The keyboard of a welding desk is put away in a shallow drawer. This is its tray, without the front plate; 120 are made each year.

Datum: y runs back from the desk's front line, z up from the tray's underside, x from the middle.

- Contents: keyboard 288 × 130 × 19 mm with its keys, mouse 32 mm high, small tools; 5 kg in all.
- A 2 mm steel front plate closes it. The plate's inner face is at y 11.8 at z 0 and leans back 16° from upright.
- Ball slides stand on both sides, their faces 590 mm apart, with M4 threads at y 80 and 220, z 24.
- It passes an opening from z −5 to z 56.
- Behind, it must end before y 300.
- Users see it when it is open.

At 5 kg the load is light, so 1.5 mm DC01 sheet is enough once its edges are turned up. One blank is laser-cut and bent on three sides; the front plate closes the fourth.

The outside width is 590 mm, to sit straight against the slides. The walls are 45 mm high, which hides the 32 mm mouse and passes the opening. With half the load at its middle, the back wall sags 25 × 590³ / (48 × 210,000 × 11,400) = 0.04 mm.

The side walls' front ends are cut back 12 mm over their height, following the 16° lean, so the front plate can be welded along them without filler strips. The back wall stands at y 253, clear of the limit.

Two 4.5 mm holes in each side take the slides' M4 screws from inside. Tray and front are powder coated together.

The part in build123d (millimetres):

```python
"""Drawer tray."""

import math
from build123d import *

RIGHT = (1, 0, 0)
UP = (0, 0, 1)
CUT = Mode.SUBTRACT
CLEAR = {3: 3.4, 4: 4.5, 5: 5.5, 6: 6.6, 8: 9}
SHEET = 2
THIN = 1.5
SLOPE = 16
RAKE = math.tan(math.radians(SLOPE))
FASCIA_Z = 648
TRAY_W = 590
TRAY_Z = 682
TRAY_H = 45
TRAY_BACK = 250
RUNNER_Y = 40
RUNNER_Z = 706
RUNNER_HOLES = (40, 180)


def outline(corners):
    """A face through corners (x, y) or (x, y, radius)."""
    face = Face(Wire.make_polygon([c[:2] for c in corners]))
    for x, y, radius in (c for c in corners if len(c) > 2):
        face = face.fillet_2d(radius, [face.vertices().sort_by_distance((x, y, 0))[0]])
    return face


def prism(plane, corners, length, mode=Mode.ADD):
    extrude(plane * outline(corners), length, dir=plane.z_dir, mode=mode)


def frame_of(x0, x1, y0, y1, *radius):
    return [(x, y, *radius) for x, y in ((x0, y0), (x1, y0), (x1, y1), (x0, y1))]


def bosses(points, way, d, length, mode=Mode.ADD):
    with Locations(*[Plane(p, z_dir=way) for p in points]):
        Cylinder(d / 2, length, align=(Align.CENTER, Align.CENTER, Align.MIN), mode=mode)


def holes(points, way, d, depth):
    bosses(points, way, d, depth, CUT)


def flange(a, b, angle, length, t, trim=(0, 0)):
    """Folds a flange up from the edge a to b of a sheet that lies on XY, left of that edge; trim shortens its tip at a and at b."""
    a, b = Vector(a), Vector(b)
    edge = Plane(a, x_dir=b - a, z_dir=UP)
    width, hinge = (b - a).length, Axis(a + Vector(0, 0, 2 * t), a - b)
    revolve(edge.location * (Plane.XZ * outline(frame_of(0, width, 0, t))), hinge, angle)
    leg = edge * outline([(0, 0), (trim[0], -length), (width - trim[1], -length), (width, 0)])
    add(Solid.extrude(leg, (0, 0, t)).rotate(hinge, angle))


TRAY_FRONT = (TRAY_Z + THIN - FASCIA_Z) * RAKE + SHEET / math.cos(math.radians(SLOPE))

with BuildPart() as part:
    half, wall, front = TRAY_W / 2 - 2 * THIN, TRAY_H - 2 * THIN, TRAY_FRONT + 0.5
    prism(Plane.XY, frame_of(-half, half, TRAY_FRONT, TRAY_BACK), THIN)
    flange((half, front), (half, TRAY_BACK - 1), 90, wall, THIN, (wall * RAKE, 0))
    flange((-half, TRAY_BACK - 1), (-half, front), 90, wall, THIN, (0, wall * RAKE))
    flange((half - 1, TRAY_BACK), (1 - half, TRAY_BACK), 90, wall, THIN)
    holes([(-TRAY_W / 2, RUNNER_Y + y, RUNNER_Z - TRAY_Z) for y in RUNNER_HOLES], RIGHT, CLEAR[4], TRAY_W)

result = part.part
```
